Design the piece that passes torque from a rescue robot's flipper shaft to the side plate of its flipper. The datum is the plate's outer face: the shaft ends 3 mm outside it with an M8 thread and a 2.5 mm chamfer, and its hexagon, 17 mm across flats, starts 19.3 mm inside; a bush flange stands 19.5 mm inside. The plate is 2 mm thick, has a 34.2 mm centre hole, and takes six M4 screws from within at 28 mm radius, at 30° from a corner of the hexagon and every 60° after. One flipper may catch the whole 110 N m at which the drive's clutch slips, and the outside scrapes along walls and rubble. Four are needed a year.

All the torque enters through six short flats, so their pressure chooses the material. About 18 mm of hexagon is engaged, and 110 N m then presses roughly 125 MPa at the corners. 7075-T6 carries that with a wide margin.

The cap is turned from both ends and its hexagon is broached. A 34 mm boss reaches 19 mm inward, 0.5 mm short of the bush, and leaves about 7 mm of wall outside the hexagon's corners. A countersunk M8 screw pulls the cap against the shaft's end, and lies 0.4 mm under the face, so it does not catch. The head's cone reaches 0.36 mm into the shaft and is 8.7 mm wide at the shaft's end, so it would meet the mouth of a plain M8 thread before it seats, and leave the cap loose. The shaft's designer is therefore asked to bore the thread out to 9.5 mm over its first 4.5 mm; only then does the screw clamp the cap. This gives the cone 0.4 mm of room all round, and also clears the thread's run-out under the head, which can reach 4.1 mm into the shaft; an M8 x 20 screw still holds in 11 mm of thread. The 72 mm flange is 8 mm thick. Its six M4 core holes are blind and 6 mm deep, which keeps the outer face whole and dirt out of the threads. A 1.5 mm chamfer at the mouth helps the cap find the shaft.

CAD program (OpenSCAD, mm):

```openscad
// Hub cap.

$fn = 96;
eps = 0.01;

SHEET = 2;
CORE = 3.3;  // M4 tap drill
CLEAR = 9.0;  // M8 clearance drill
SUNK = 2.24;  // ISO 10642 head, in diameters
LEAD_IN = 0.5;
FLIPPER_OUT_Y = 353;
SHAFT_HALF = 358;
CAP_D = 72;
CAP_T = 8;
CAP_BOSS = 34;
CAP_FROM = 336;
CAP_TAP = 5.2;
CAP_CORE = 6;  // the core holes are short, so that the outer face stays whole
SHAFT_HEX = 17;
CAP_HEX_DEEP = 21;
CAP_MOUTH = 1.5;
CAP_Y = FLIPPER_OUT_Y + SHEET;
CAP_SCREWS = [for (a = [30:60:330]) 28 * [cos(a), sin(a)]];
HEX_PLAY = 0.06;

// A hole that goes up from the underside of the flange.
module bore(d, depth) {
    translate([0, 0, -eps])
        cylinder(d = d, h = depth + eps);
}

function toward(p, q, distance) = p + (q - p) / norm(q - p) * distance;

// The (radius, z) outline of a turned piece from its (diameter, z) or (diameter, z, chamfer) corners.
function corners(section) =
    let (n = len(section), points = [for (p = section) [p[0] / 2, p[1]]])
    [for (k = [0:n - 1])
        each len(section[k]) > 2
            ? [for (q = [points[(k + n - 1) % n], points[(k + 1) % n]])
                toward(points[k], q, section[k][2])]
            : [points[k]]];

module hexagon(across) {
    circle(r = across / 2 / cos(30), $fn = 6);
}

CAP_HEX = SHAFT_HEX + HEX_PLAY;
CAP_SINK = SUNK * 8 + 0.6;
CAP_SECTION = [
    [CAP_HEX, CAP_FROM - CAP_Y, CAP_MOUTH],
    [CAP_BOSS, CAP_FROM - CAP_Y, LEAD_IN],
    [CAP_BOSS, 0],
    [CAP_D, 0, 0.3],
    [CAP_D, CAP_T, 0.8],
    [CAP_SINK, CAP_T],
    [CAP_SINK, CAP_T - 0.1],
    [CLEAR, CAP_T - 0.1 - (CAP_SINK - CLEAR) / 2],
    [CLEAR, SHAFT_HALF - CAP_Y],
    [CAP_HEX, SHAFT_HALF - CAP_Y]
];

module hub_cap() {
    difference() {
        // turned by half a facet, so that no edge of the bore lies on a flat of the hexagon
        rotate([0, 0, 180 / $fn])
            rotate_extrude()
                polygon(corners(CAP_SECTION));
        translate([0, 0, CAP_FROM - CAP_Y - eps])
            linear_extrude(CAP_HEX_DEEP + eps)
                hexagon(CAP_HEX);
        for (p = CAP_SCREWS)
            translate(p) {
                bore(4, CAP_TAP);
                bore(CORE, CAP_CORE);
            }
    }
}

hub_cap();
```
